Four of these raise a robot's lift deck, turning in the deck and climbing out of fixed bronze nuts. Heights are from the screw's lower end, mm.

- Nut: Tr25 × 5 right hand, 31 long. It covers 3 to 34 with the deck up, 103 to 134 with it down, and 108 to 139 at the lower stop.
- A seal lip for a 25 mm shaft runs at about 149.
- Two 32004 bearings (bore 20, width 15): the lower starts at 152, then 3 of shims, then the upper. The lower cone is pressed on; the upper must slide.
- Lock nut M20 × 1, from 185 to 195.
- Gear from 196 to 209, bore 17 at its lower face, tapering 1:10. An M6 screw and washer draw it down, so the shaft must end short of 209.
- Lower end: a cap with a 5.94 wide, 3 high tongue and an M8 screw.

Loads: 2.5 kN axial; 62.5 N sideways at the nut; 33 kN and 65 N m if one screw stalls alone. Bare, greased, indoor dust. 1,200 a year.

The nut's path and the stack of bearings, lock nut and gear set the length: 208 mm, which stops 1 mm short of the gear's top so that the washer can pull. The screw is C45, turned and threaded, with journals and taper ground.

The thread section is 139 mm long and ends in a 19 mm relief. A 25 mm collar follows, which gives the seal its running face and the lower bearing its shoulder. The lower seat is 20.015 mm for a press fit; the upper is 19.98 mm so that its cone slides.

The thread's lead angle is 4 degrees and its friction angle at least 6, so a 65 N m stall on one screw thrusts up to 65,000 / (11.25 × tan 10°) = 33 kN. That gives 33,000 / 284 = 116 MPa at the 19 mm relief. The side force gives 62.5 × 144 / 673 = 13 MPa there. A 65 N m stall gives about 68 MPa of shear at the taper's 17 mm end, round the M6 hole.

The thread runs bare, so both crest edges are broken 0.3 mm. A 6 mm slot across the lower end takes the cap's tongue. Before the cap is on, a blade in it can hold or turn the screw.

The part in CadQuery (millimetres):

```python
"""Lead screw."""

from math import radians, tan
import cadquery as cq

PITCH = {2.5: 0.45, 3: 0.5, 4: 0.7, 5: 0.8, 6: 1, 8: 1.25}
TAP_DRILL = {3: 2.5, 4: 3.3, 5: 4.2, 6: 5, 8: 6.8}
DRILL_POINT = 140
EDGE = 0.5
LEAD, THREAD_D, FLANK = 5, 25, 15
ROOT_D = 19.5
GROOVE_TIP = 1.8  # width of the groove's floor in screw and nut; leaves 0.2 of axial play
THREAD_ENTRY = 1.5
SCREW_END_D = 18.5
CREST_BREAK = 0.3  # the screws run bare, so both edges of their crest are broken this deep, at 45 degrees
CAP_T = 5
CAP_SCREW = 8
CAP_TAP_DEPTH = 18
TONGUE_W = 6
TONGUE_H = 3
END_SLOT_DEPTH = TONGUE_H + 0.3
HOUSING_Z = 183  # its underside
BOSS_H = 31
BOSS_Z = HOUSING_Z - BOSS_H
JOURNAL_D = 20
BEARING_W = 15
JOURNAL_PRESS = 0.015
JOURNAL_PLAY = 0.02
STEP_T = 3
LOCK_NUT_W = 10
SHOULDER_Z = BOSS_Z + 5
STEP_Z = SHOULDER_Z + BEARING_W
LOCK_NUT_Z = STEP_Z + STEP_T + BEARING_W
END_GAP = 1  # room to draw a gear onto its taper, under it and under its washer
GEAR_Z, GEAR_W = LOCK_NUT_Z + LOCK_NUT_W + END_GAP, 13
TAPER_D, TAPER, TAPER_PRESS = 17, 1 / 10, 0.03  # at the gear's lower face; the taper grips at any angle, so each screw is levelled before it is drawn tight
WASHER_SCREW = 6
WASHER_TAP_DEPTH = 14
RELIEF_D, RELIEF_W, COLLAR_W = 19, 7.5, 5.5
LOCK_RELIEF_D, LOCK_RELIEF_W = 18.4, 2
SHOULDER_AT = SHOULDER_Z - CAP_T
COLLAR_AT = SHOULDER_AT - COLLAR_W
THREAD_L = COLLAR_AT - RELIEF_W
PRESS_END = SHOULDER_AT + BEARING_W - EDGE
JOURNAL_END = LOCK_NUT_Z - CAP_T - 1
GEAR_AT = GEAR_Z - CAP_T
TAPER_AT, SCREW_L = GEAR_AT - END_GAP, GEAR_AT + GEAR_W - END_GAP


def half_section(*points):
    """The section of a round piece, as (radius, height) points."""
    return cq.Workplane("XZ").polyline(points).close()


def drilled_depth(d, tap_depth):
    """A blind hole is drilled three pitches deeper than its thread."""
    return tap_depth + 3 * PITCH[d]


def point_height(d):
    return d / 2 / tan(radians(DRILL_POINT / 2))


def blind_thread(d, tap_depth):
    """The room of a blind tapped hole, from z = 0 down."""
    core, depth = TAP_DRILL[d] / 2, drilled_depth(d, tap_depth)
    return half_section(
        (0, 0), (d / 2, 0), (d / 2, -tap_depth), (core, -tap_depth), (core, -depth), (0, -depth - point_height(2 * core))
    ).revolve(360, (0, 0, 0), (0, 1, 0))


def taper_r(height, press=0):
    """The 1:10 taper of a screw gear, at a height above the gear's lower face."""
    return (TAPER_D + press - TAPER * height) / 2


def thread_turn(floor_r, open_r, break_r=None):
    """One turn of the trapezoidal groove, from its floor to just past the crest; it starts on +x at z = 0. From break_r on, its flanks open at 45 degrees."""
    narrow, flank_r = GROOVE_TIP / 2, break_r or open_r
    wide = narrow + abs(flank_r - floor_r) * tan(radians(FLANK))
    side = [(floor_r, narrow), (flank_r, wide)]
    if break_r:
        side.append((open_r, wide + abs(open_r - break_r)))
    helix = cq.Wire.makeHelix(LEAD, LEAD, floor_r)
    return half_section(*[(r, -z) for r, z in side], *reversed(side)).sweep(helix, isFrenet=True)


crest, relief, pressed, sliding = THREAD_D / 2, RELIEF_D / 2, (JOURNAL_D + JOURNAL_PRESS) / 2, (JOURNAL_D - JOURNAL_PLAY) / 2
neck, neck_end, lock, tip = LOCK_RELIEF_D / 2, JOURNAL_END + LOCK_RELIEF_W, JOURNAL_D / 2, taper_r(GEAR_W - END_GAP - EDGE, TAPER_PRESS)
screw = half_section(
    (0, 0), (SCREW_END_D / 2, 0), (crest, THREAD_ENTRY), (crest, THREAD_L - THREAD_ENTRY), (relief, THREAD_L), (relief, COLLAR_AT),
    (crest, COLLAR_AT), (crest, SHOULDER_AT - EDGE), (crest - EDGE, SHOULDER_AT),  # collar for the seal's lip and the lower cone
    (pressed, SHOULDER_AT), (pressed, PRESS_END), (sliding, PRESS_END + EDGE), (sliding, JOURNAL_END - EDGE), (lock - EDGE, JOURNAL_END),  # for two 32004
    (neck, JOURNAL_END), (neck, neck_end), (lock, neck_end), (lock, TAPER_AT - EDGE), (lock - EDGE, TAPER_AT),  # M20 x 1
    (taper_r(-END_GAP, TAPER_PRESS), TAPER_AT), (tip, SCREW_L - EDGE), (tip - EDGE, SCREW_L), (0, SCREW_L),
).revolve(360, (0, 0, 0), (0, 1, 0))

groove = thread_turn(ROOT_D / 2, crest + 0.3, crest - CREST_BREAK)
for turn in range(-1, int(THREAD_L / LEAD) + 1):
    screw = screw.cut(groove.translate((0, 0, turn * LEAD)))

screw = screw.cut(blind_thread(WASHER_SCREW, WASHER_TAP_DEPTH).translate((0, 0, SCREW_L)))
screw = screw.cut(blind_thread(CAP_SCREW, CAP_TAP_DEPTH).rotate((0, 0, 0), (1, 0, 0), 180))
# slot for the cap's tongue; until the cap is on, a blade in it holds or turns the screw
screw = screw.cut(cq.Workplane("XY").box(2 * THREAD_D, TONGUE_W, END_SLOT_DEPTH, centered=(True, True, False)))

result = screw
```
